In a robot arm's shoulder a gearmotor lies inside the arm tube and drives a bevel pinion in the joint block. This part sits between block and tube fitting, centres them on each other and holds the motor. 20 a year.

Heights from the block's face, plus toward the tube.
- Block and fitting: 58 square, 48 pilot bores, four M4 on a 48 square. The fitting's face lies at +2, its recess 2.3 deep.
- Motor: 32 in diameter, face at +4, pilot 16 × 2, four M3 on a 26 circle, 8 mm shaft.
- Pinion: from −17 on, teeth about −38. 1 N m loads them with about 120 N sideways.
- An 8 × 16 × 5 ball bearing must carry the shaft close behind the pinion.
- Two cables, up to 6 mm, pass 19.3 from the axis, 14 degrees either side of one flat.

The teeth sit 42 mm from the motor's face. That is a long overhang for a small gearhead, so the flange grows a nose toward the pinion with the bearing in its tip. The bearing takes roughly twice the tooth load, about 250 N.

The nose ends at −16, 1 mm short of the pinion. It is 20 in diameter: 2 mm of wall round the bearing, and 0.25 mm beside the heads of the motor's screws.

The bearing also centres the motor through its shaft. The motor's pilot therefore lies free in a 16.2 recess, since two centrings would fight.

A 2 mm square plate is clamped between block and fitting, with a pilot on each side. The cable holes repeat on all four sides, so the flange fits any way round.

It is milled from 7075, with the block's pilot and the bearing seat cut in one set-up.

The part in CadQuery (millimetres):

```python
"""Shoulder motor flange. z = 0 lies on the block. It centres the fitting on the block and carries the gearmotor, which draws out of the tube once the fitting's screws are undone."""

import math
import cadquery as cq


def polar(r, angle):
    return r * math.cos(math.radians(angle)), r * math.sin(math.radians(angle))


def circle_of(d, count, start=0):
    return [polar(d / 2, start + 360 * k / count) for k in range(count)]


def corners(x, y):
    return [(x, y), (-x, y), (-x, -y), (x, -y)]


THREADS = {2.5: (0.45, 2.05, 2.9), 3: (0.5, 2.5, 3.4), 4: (0.7, 3.3, 4.5), 5: (0.8, 4.2, 5.5), 6: (1, 5, 6.6), 8: (1.25, 6.8, 9), 14: (1.5, 12.5, 14.5)}
BEARINGS = {"686": (6, 13, 5), "688": (8, 16, 5), "608": (8, 22, 7), "6701": (12, 18, 4), "6702": (15, 21, 4), "6802": (15, 24, 5), "7902": (15, 28, 7), "6904": (20, 37, 9), "6806": (30, 42, 7), "6808": (40, 52, 7)}
LEAD_IN = 0.4  # chamfer on bores and spigots
SLIP, GRIP = 0.04, 0.01  # a spigot is this much under its bore; a bearing's seat or journal (N7, k5) is this much tight
MOTOR_PCD = 26
FITTING_W = 58
FITTING_PITCH = 48
FITTING_PILOT = 48
FITTING_CABLE_R = 19.3
FLANGE_T = 2
FLANGE_FACE = 4
FLANGE_PILOT = 3
FITTING_PLAY = 0.15
FITTING_CABLES = (-14, 14)  # degrees from the middle of one flat
NOSE_D, NOSE_L, NOSE_BORE, NOSE_RECESS = 20, 13, 14, (16.2, 2.5)  # the shoulder's motor flange reaches out to its pinion; the recess stays clear of the motor's pilot

block_pilot = (
    cq.Workplane("XY", origin=(0, 0, -FLANGE_PILOT))
    .circle((FITTING_PILOT - SLIP) / 2)
    .extrude(FLANGE_PILOT + 1)
    .faces("<Z").edges().chamfer(LEAD_IN)
)
fitting_pilot = (
    cq.Workplane("XY", origin=(0, 0, 1))
    .circle((FITTING_PILOT - FITTING_PLAY) / 2)
    .extrude(FLANGE_FACE - 1)
    .faces(">Z").edges().chamfer(LEAD_IN)
)

# its bearing carries the motor's shaft close behind the pinion, and centres the motor
nose = (
    cq.Workplane("XY", origin=(0, 0, -FLANGE_PILOT - NOSE_L))
    .circle(NOSE_D / 2)
    .extrude(NOSE_L)
)

flange = (
    cq.Workplane("XY")
    .rect(FITTING_W, FITTING_W)
    .extrude(FLANGE_T)
    .edges("|Z").fillet(5)
    .union(block_pilot)
    .union(fitting_pilot)
    .union(nose)
)

motor_screws = circle_of(MOTOR_PCD, 4, 45)
cables = [polar(FITTING_CABLE_R, a) for a in (*FITTING_CABLES, 76, 104, 166, 194, 256, 284)]
fitting_screws = corners(FITTING_PITCH / 2, FITTING_PITCH / 2)

flange = (
    flange.faces(">Z").workplane(origin=(0, 0, FLANGE_FACE))
    .pushPoints([(0, 0)]).cboreHole(NOSE_BORE, *NOSE_RECESS)
    .pushPoints(motor_screws).hole(THREADS[3][2])
    .pushPoints(cables).hole(6.5)
    .pushPoints(fitting_screws).hole(THREADS[4][2])
)

# the bearing's seat, a bore with a lead-in
seat = (
    cq.Workplane("XY", origin=(0, 0, -FLANGE_PILOT - NOSE_L))
    .circle((BEARINGS["688"][1] - GRIP) / 2)
    .extrude(BEARINGS["688"][2])
)
flange = (
    flange.cut(seat)
    .faces("<Z").edges(cq.selectors.RadiusNthSelector(0)).chamfer(LEAD_IN)
)

result = flange
```
